The control pendant of our milling machine is a small box: a U-shaped sheet forms back, top and bottom, and this part closes each end. One part should serve left and right.

Measure from the box's back, outside. The U is 168 high and 146 deep, of 1.5 mm steel, with 3 mm outside radii at the back corners. This part goes over its ends and is welded on. The front panel lies flat at 146 and is held by M3 screws, 150 apart, evenly about mid-height, each 8 from the box's outer side. It must come off for wiring, so the threads belong to this part.

Operators hit the emergency stop on that panel with a fist, say 200 N. Splashing coolant reaches it. 600 a year.

At 600 a year a laser-cut blank with one bend is right; no tool has to be made. I use 1.5 mm DC01, the same as the U, so the weld joins equal sheets, and it is powder coated afterwards.

The plate is 168 high and covers the U's cut edges as far as the lip's bend. Its rear corners have the same 3 mm radius, so the outline runs on flush. At the front one lip turns in by 13.5 and gives the panel a seat at 146. The lip slides between the U's top and bottom, so it is 1.8 shorter at each end: 1.5 for the sheet and 0.3 to spare. Unwelded, this leaves a slit 0.3 wide and 4.5 long into the box at each end of the bend, where splashing coolant gets in. So the weld runs on to the front edge and fills it, and is ground flush at 146 so that the panel still lies flat.

Sheet of 1.5 holds only three turns of M3, which wiring work would soon strip. Two 4.2 mm holes take pressed-in clinch nuts instead, 8 from the outer face and 75 above and below the middle. That symmetry lets the part serve both ends.

CAD program (OpenSCAD, mm):

```openscad
// Pendant side.

$fn = 96;
eps = 0.01;

SHEET = 1.5;
BEND = 2 * SHEET;
CLINCH_HOLE = 4.2;

PENDANT_H = 168;
PENDANT_D = 146;
LIP = 13.5;
INSET = SHEET + 0.3;  // the weld fills the 0.3 at each end of the bend

NUT_Y = PENDANT_H / 2 - 9;
NUT_Z = 8;

function arc(centre, r, from, to, steps = 24) =
    [for (i = [0 : steps])
        let (a = from + (to - from) * i / steps)
        centre + r * [cos(a), sin(a)]];

// It lies on its outer face, with its lip at x = depth; the lip is shorter by inset at each end.
module box_side(height, depth, lip, inset) {
    t = SHEET;
    shoulder = depth - BEND - t;
    bend_centre = [depth - BEND, BEND];

    linear_extrude(t)
        hull() {
            for (s = [-1, 1])
                translate([BEND, s * (height / 2 - BEND)])
                    circle(BEND);
            translate([BEND, -height / 2])
                square([shoulder - BEND, height]);
        }

    rotate([90, 0, 0])
        linear_extrude(height - 2 * inset, center = true)
            polygon(concat(
                [[shoulder - eps, 0]],
                arc(bend_centre, BEND, -90, 0),
                [[depth, lip], [depth - t, lip]],
                arc(bend_centre, BEND - t, 0, -90),
                [[shoulder - eps, t]]
            ));
}

module clinch_holes() {
    for (s = [-1, 1])
        translate([PENDANT_D - SHEET - eps, s * NUT_Y, NUT_Z])
            rotate([0, 90, 0])
                cylinder(d = CLINCH_HOLE, h = SHEET + 2 * eps);
}

difference() {
    box_side(PENDANT_H, PENDANT_D, LIP, INSET);
    clinch_holes();
}
```
